Three crimped blade tails and their cores must be fixed and insulated from each other behind a male plug's blade plate, before the PVC grip is moulded on. With the open end of the plug's shroud as datum, the plate's back, 26 x 17 mm, is at 23 mm. The crimps are 4.1 mm across and end at 30 mm. Two lie 6.5 mm to each side and 2.8 mm above the axis, and the earth crimp lies on the centreline 5.2 mm below it. The cores, 3.9 mm across, then close up into a PVC jacket of 11.5 mm that begins at 41.5 mm. The earth core bows 2.9 mm to the right on its way, seen from the cord, as slack. The grip outside will be 30 x 21 mm and end at 48.5 mm, with a label panel sunk 0.3 mm into its top and bottom over the crimps. The cord may be pulled with 137 N, at 250 V between poles. The shop makes 200,000 plugs a year.

I use PVC, since it has to weld to the jacket and then to the grip. As a separate first shot, at low pressure, it keeps the cores in place and spares the grip a thick, slow-cooling middle.

The block is 21.4 x 16.8 mm, which covers the earth crimp by 1.1 mm and leaves 2.1 mm for the grip above and below, or 1.8 mm under the label panels. It starts at the plate and ends at 46.5 mm, so it closes round 5 mm of jacket.

Three wells, 3 mm wide, go in where no metal lies: one from above between the upper crimps, and two from below, one on each side of the earth crimp. They thin the block and key the grip to it. Just in front of the jacket the sides draw in to about 18 mm and widen again to 20 mm. That waist passes a pull on the cord to the grip by shape as well as by weld.

CAD program (CadQuery, mm):

```python
"""C20 inner mould."""

from math import cos, radians, sin, sqrt
import cadquery as cq

MOUTH_L = 19
POLE_PITCH, EARTH_OFF = 13, 8
POLES = [(POLE_PITCH / 2, EARTH_OFF / 2), (-POLE_PITCH / 2, EARTH_OFF / 2), (0, -EARTH_OFF / 2)]
BLADE_W, BLADE_T = 6, 2
CORD_D = 11.5
CORE_D = 3.9
WIRE_D = 2.4
LAY_R = 2.32
LAY = [(LAY_R * cos(radians(a)), LAY_R * sin(radians(a))) for a in (30, 150, 270)]
FAN_Z, JACKET_Z = 31, 41.5  # the cores spread out between these
BOW = (2.9, -3.9, 36.2)  # the earth core's slack, so that it is the last to come taut
BARREL_L, BARE = 5, 0.7  # crimp, and copper that stands out at each end of it
CRIMP_D = 1.9  # the strands, pressed solid and by 14% more
C20_GRIP_L = 48.5
DRAFT = 0.6
STRIP_T = 1
CARRIER_W, CARRIER_H, CARRIER_T = 26, 17, 4
SHANK_L, TAIL_NECK = 1, 1
TAIL_Y, TAIL_Z = WIRE_D / 2 + STRIP_T - BLADE_T / 2, MOUTH_L + CARRIER_T + SHANK_L
SEATS = [(-x, y) for x, y in POLES]  # the mirror image of the mating socket's poles, so that line meets line; all crimps open one way
C20_INNER = ([(10.7, MOUTH_L + CARRIER_T - 1), (10.7, 36), (9, 38.5), (10, 40.5), (10, C20_GRIP_L - 2)], 16.8,
             [(0, 24.5, 35, 0.5, 1), (6, 24.5, 33, -1.5, -1), (-5.5, 24.5, 39.5, -1.5, -1)])
CORNER_R = 1
WELL_W = 3


def outline(corners):
    """A symmetric outline from the corners of its right half."""
    points = [*corners, *[(-x, z) for x, z in corners[::-1]], corners[0]]
    return cq.Sketch().polygon(points).vertices("not <Y").fillet(CORNER_R)


def jog(a, b):
    """Two arcs that shift a core sideways."""
    middle = (a + b) * 0.5
    first = cq.Edge.makeTangentArc(a, cq.Vector(0, 0, 1), middle)
    return [first, cq.Edge.makeTangentArc(middle, first.tangentAt(1), b)]


def make_core(pole):
    """One core, from its crimp into the jacket."""
    x, y = SEATS[pole]
    y -= TAIL_Y
    start = cq.Vector(x, y, TAIL_Z + TAIL_NECK + BARREL_L + BARE)
    points = [cq.Vector(x, y, FAN_Z)]
    if pole == 2:
        points.append(cq.Vector(*BOW))
    points.append(cq.Vector(-LAY[pole][0], LAY[pole][1], JACKET_Z))
    edges = [cq.Edge.makeLine(start, points[0])]
    for a, b in zip(points, points[1:]):
        edges += jog(a, b)
    path = cq.Wire.assembleEdges(edges)
    return (
        cq.Workplane("XY", origin=start.toTuple())
        .circle(CORE_D / 2)
        .sweep(path, transition="transformed")
    )


def cord_end():
    """The stripped end of the cord as it lies in the mould."""
    stub = cq.Workplane("XY", origin=(0, 0, JACKET_Z)).circle(CORD_D / 2).extrude(C20_GRIP_L - JACKET_Z)
    # no PVC is drawn in the chinks where the cores close up
    stub = stub.union(cq.Workplane("XY", origin=(0, 0, JACKET_Z)).circle(LAY_R + 0.3).extrude(3, both=True))
    for pole in range(3):
        stub = stub.union(make_core(pole))
    return stub


def inner_shape(plan, high, wells):
    """The first shot of PVC. It fixes the cores and welds to the jacket, where it ends in a collar that anchors the cord."""
    inner = (
        cq.Workplane("XZ")
        .placeSketch(outline(plan))
        .extrude(high / 2, taper=DRAFT)
        .mirror("XZ", union=True)
    )
    inner = inner.edges().filter(lambda e: abs(e.Center().y) > high / 2 - 0.1).fillet(0.8)
    for x, z0, z1, floor, way in wells:
        well = (
            cq.Workplane(cq.Plane(origin=(x, floor, (z0 + z1) / 2), xDir=(0, 0, 1), normal=(0, way, 0)))
            .slot2D(z1 - z0, WELL_W)
            .extrude(high, taper=-DRAFT)
        )
        inner = inner.cut(well)
    return inner


def make_tail(x, y):
    """The part of a blade that stands out of the carrier, crimped on its conductor."""
    shank = (
        cq.Workplane("XY", origin=(x, y, MOUTH_L + CARRIER_T))
        .rect(BLADE_W, BLADE_T)
        .extrude(SHANK_L)
    )
    # neck and crimp, coined to half the thickness and annealed
    r, leg = WIRE_D / 2, STRIP_T
    outer = r + STRIP_T
    neck = (
        cq.Workplane(cq.Plane(origin=(x, y - TAIL_Y, TAIL_Z), xDir=(0, -1, 0), normal=(0, 0, 1)))
        .moveTo(leg, r)
        .lineTo(0, r)
        .threePointArc((-r, 0), (0, -r))
        .lineTo(leg, -r)
        .lineTo(leg, -outer)
        .lineTo(0, -outer)
        .threePointArc((-outer, 0), (0, outer))
        .lineTo(leg, outer)
        .close()
        .extrude(TAIL_NECK)
    )
    crimp = (
        cq.Workplane("XY", origin=(x, y - TAIL_Y, TAIL_Z + TAIL_NECK))
        .circle(sqrt(CRIMP_D**2 / 4 + STRIP_T * (WIRE_D + STRIP_T)))
        .extrude(BARREL_L)
    )
    wire_z = TAIL_Z + TAIL_NECK - BARE
    wire = (
        cq.Workplane("XY", origin=(x, y - TAIL_Y, wire_z))
        .circle(WIRE_D / 2)
        .extrude(FAN_Z - wire_z)
    )
    return shank.union(neck).union(crimp).union(wire)


def c20_wired():
    """The carrier and blades on their cord: what the C20's inner mould closes over."""
    wired = (
        cq.Workplane("XY", origin=(0, 0, MOUTH_L))
        .rect(CARRIER_W, CARRIER_H)
        .extrude(CARRIER_T)
    )
    for x, y in SEATS:
        wired = wired.union(make_tail(x, y))
    return wired.union(cord_end())


result = inner_shape(*C20_INNER).cut(c20_wired())
```
